- **Job:** roof the battery bay of a toy quadcopter and carry its flight board. One per craft, 200,000 a year; every gram shortens the flight.
- **Datum:** floor amid the rotors, x forward, z up, mm.
- **Battery pack:** slides along x below; 29.5 wide, top at z 28.3, from x -48.7 to 13.
- **Mounting points:** four bosses with tops at z 28.5, at (-7, ±18.7) and (21, ±18.3), for 1.4 mm screws.
- **Flight board:** underside at z 39, 1.4 mm screws at (-12.5, ±11) and (30, ±8). A finger presses a 1.6 N switch on it at x 8.7.
- **Battery plug:** its waist, 7.6 wide and 4 high, is centred at z 20.6 and lies at x 14 to 15. The lower half is already held; the upper half needs closing.
- **Tail lamp:** 3 mm LED, facing aft, at (-38, 0, 34.4).
- **Rear motor leads:** two of 0.7 mm per side need strain relief at (-20, ±14, 31.4).

A single ABS moulding can do all these jobs, so I put them on one plate, parted in the middle of its thickness.

The roof is 1.1 mm thick and starts at z 28.5, 0.2 above the pack. Skirts 4 mm deep guide the pack with 0.2 of play a side and stiffen the plate. Three large windows save mass. The strips left around them carry the posts.

Four 3.2 mm bosses rise to z 39 for the board's screws. Two 2.4 mm posts at x 8.7, y ±8 stand beside the switch, so a finger's push does not bend the board. A cross rib runs under the front bosses.

An end wall reaches down at x 14 and closes over the plug's waist, so the plug needs no screw. A notched cradle takes the lamp, and two slotted posts pinch the motor leads. Their slots are 0.55 wide, which squeezes each lead by 0.15; in a slot of 0.7, the same as a lead, a pull would slip through to the solder joints.

CAD program (FreeCAD, mm):

```python
"""Battery cage. Roof and sides of the battery bay, which also carry the flight board"""

import math
import FreeCAD as App
import Part
from FreeCAD import Vector

WALL = 1.0
PLAY = 0.2                                  # between mouldings that move
SNUG = 0.05                                 # between mouldings that locate each other
PILOT = 1.1
PILOT_DEEP = 4.0
CLEARANCE = 1.7
BOSS = 3.2
BELT_REAR = 28.5
TAIL_LAMP_AT = (-38, 0, 34.4)
LED_D = 3
BUTTON_X = 8.7
LEAD_D, LEAD_PINCH, FORK_W, FORK_T = 0.7, 0.15, 3.4, 1.2  # a fork's slot is narrower than a lead by the pinch
FORKS = {True: (35.2, 17.9, 46.6, -135), False: (-20, 14, 31.4, 0)}  # x, y, z and heading where a fork grips each front and rear pair of leads
PACK_AT = (-48.7, 0, 15.8)
PACK_L = 61.7
PACK_W = 29.5
CHARGER_AT = (53.55, 0, 2)
CHARGER_SIZE = (13.8, 26.8, 0.8)
CHARGER_TOP = CHARGER_AT[2] + CHARGER_SIZE[2]
PLUG_W = 7.6
PLUG_H = 4
PLUG_Z = CHARGER_TOP + PLUG_H / 2
PACK_END = PACK_AT[0] + PACK_L
CAGE_X, CAGE_T, CAGE_SKIRT, CAGE_SCREWS = (-41, 32), 1.1, 4, [(-7, 18.7), (21, 18.3)]
CAGE_WINDOWS = [(-36.8, -15.2), (-9.3, 6.3), (17, 27.4)]
CAGE_WALL_X = PACK_END + 1.05
BOARD_AT = (11.5, 0, 39)
BOARD_SIZE = (55, 28, 0.8)
BOARD_SCREWS = [(-12.5, 11), (30, 8)]
BOARD_REST, BOARD_REST_D = (BUTTON_X, 8), 2.4  # two posts bear the push on the button
BOARD_TOP = BOARD_AT[2] + BOARD_SIZE[2]


def pairs(places):
    """Each place and its image on the right side."""
    return [(x, side * y) for x, y in places for side in (1, -1)]


def oblong(x0, x1, y0, y1):
    return [(x0, y0), (x1, y0), (x1, y1), (x0, y1)]


def outline(points, z, inset=0.0):
    """A closed wire at height z through anticlockwise corners (x, y), each side set in by inset."""
    corners = []
    for before, here, after in zip(points[-1:] + points[:-1], points, points[1:] + points[:1]):
        at = Vector(here[0], here[1], z)
        come = (at - Vector(before[0], before[1], z)).normalize()
        go = (Vector(after[0], after[1], z) - at).normalize()
        corners.append(at + Vector(-come.y - go.y, come.x + go.x, 0) * (inset / (1 + come.dot(go))))
    return Part.makePolygon(corners + corners[:1])


def drafted(points, root, tip, draft=0.6):
    """An outline carried from height root to height tip, narrowing by the draft."""
    inset = abs(tip - root) * math.tan(math.radians(draft))
    return Part.makeLoft([outline(points, root), outline(points, tip, inset)], True, True)


def prism(points, start, end):
    """A profile of corners (y, z) carried along x from start to end."""
    corners = [Vector(start, y, z) for y, z in points]
    return Part.Face(Part.makePolygon(corners + corners[:1])).extrude(Vector(end - start, 0, 0))


def rounded_plate(x0, x1, width, radius):
    """A plate as thick as the roof, with rounded corners."""
    plate = Part.makeBox(x1 - x0, width, CAGE_T, Vector(x0, -width / 2, BELT_REAR))
    return plate.makeFillet(radius, [e for e in plate.Edges if e.BoundBox.ZLength > CAGE_T / 2])


def screw_bar(x, y, width):
    """A round-ended bar across the roof, with its end centres at y and -y."""
    r, z = width / 2, BELT_REAR
    wire = Part.Wire([
        Part.LineSegment(Vector(x + r, -y, z), Vector(x + r, y, z)).toShape(),
        Part.Arc(Vector(x + r, y, z), Vector(x, y + r, z), Vector(x - r, y, z)).toShape(),
        Part.LineSegment(Vector(x - r, y, z), Vector(x - r, -y, z)).toShape(),
        Part.Arc(Vector(x - r, -y, z), Vector(x, -y - r, z), Vector(x + r, -y, z)).toShape(),
    ])
    return Part.Face(wire).extrude(Vector(0, 0, CAGE_T))


def pins(places, d, tip, root, draft=0.6):
    """Bosses, d across at height tip and widening towards height root."""
    wide = d / 2 + (tip - root) * math.tan(math.radians(draft))
    return [Part.makeCone(wide, d / 2, tip - root, Vector(x, y, root)) for x, y in places]


def lead_fork(front, foot, side):
    """Pinches a motor's two leads, one above the other, so that folding pulls on no solder joint. Side is 1 for left, -1 for right"""
    x, y, z, way = FORKS[front]
    top, slot = z + 2 * LEAD_D, (LEAD_D - LEAD_PINCH) / 2
    post = drafted(oblong(-FORK_T / 2 - 0.05, FORK_T / 2 + 0.05, -FORK_W / 2, FORK_W / 2), foot, top)
    notch = [(-slot, z - LEAD_D - 0.1), (slot, z - LEAD_D - 0.1), (slot, z + LEAD_D), (slot + 0.3, top + 0.1), (-slot - 0.3, top + 0.1), (-slot, z + LEAD_D)]
    fork = post.cut(prism(notch, -2, 2))
    fork.rotate(Vector(0, 0, 0), Vector(0, 0, 1), side * way)
    fork.translate(Vector(x, side * y, 0))
    return fork


def plug_slot():
    """The half of the battery plug's seat that opens downward."""
    half, z = PLUG_W / 2 + SNUG, PACK_AT[2] + PLUG_Z
    slot = [(-half, z + PLUG_H / 2), (half, z + PLUG_H / 2), (half + 0.25, z - 1), (-half - 0.25, z - 1)]
    return prism(slot, CAGE_WALL_X - 1, CAGE_WALL_X + 2)


half, top = PACK_W / 2 + PLAY, BELT_REAR + CAGE_T
plug_z, beam = PACK_AT[2] + PLUG_Z, BOARD_SCREWS[1][0]

roof = rounded_plate(CAGE_X[0], CAGE_X[1], 2 * (half + CAGE_T + PLAY), 1.5)
roof = roof.multiFuse([screw_bar(x, y, 3.8) for x, y in CAGE_SCREWS]).removeSplitter()
for x0, x1 in CAGE_WINDOWS:
    roof = roof.cut(rounded_plate(x0, x1, 23, 3))
for x, y in pairs(CAGE_SCREWS):
    roof = roof.cut(Part.makeCylinder(CLEARANCE / 2, CAGE_T + 2, Vector(x, y, BELT_REAR - 1)))

# the sides, joined by a beam under the board's front screws
rear, outer = CAGE_X[0] + 2, half + CAGE_T + 0.1
skirt = drafted([
    (rear, -outer), (beam + 0.6, -outer), (beam + 0.6, outer), (rear, outer),
    (rear, half), (beam - 0.6, half), (beam - 0.6, -half), (rear, -half),
], BELT_REAR, BELT_REAR - CAGE_SKIRT)
wall = drafted(oblong(CAGE_WALL_X - 0.14, CAGE_WALL_X + WALL + 0.14, -half - 0.5, half + 0.5), BELT_REAR, plug_z + 2 * PLAY)
wall = wall.cut(plug_slot())

x, _, z = TAIL_LAMP_AT                                                      # the cradle of the tail lamp
cradle = drafted(oblong(x - 2.4, x - 1, -3, 3), top, z + 0.5)
seat = LED_D / 2 + SNUG
lamp = Part.makeBox(3, 2 * seat, seat + 5, Vector(x - 3, -seat, z - seat))
lamp = lamp.makeFillet(LED_D / 2, [e for e in lamp.Edges if e.BoundBox.XLength > 2 and e.CenterOfMass.z < z])
cradle = cradle.cut(lamp)

posts = pins(pairs(BOARD_SCREWS), BOSS, BOARD_AT[2], top) + pins(pairs([BOARD_REST]), BOARD_REST_D, BOARD_AT[2], top)
forks = [lead_fork(False, top, side) for side in (1, -1)]
cage = roof.multiFuse([skirt, wall, cradle] + posts + forks).removeSplitter()
for x, y in pairs(BOARD_SCREWS):
    cage = cage.cut(Part.makeCylinder(PILOT / 2, BOARD_TOP - BOARD_AT[2] + PILOT_DEEP, Vector(x, y, BOARD_AT[2] - PILOT_DEEP)))

result = cage
Part.show(result)
```
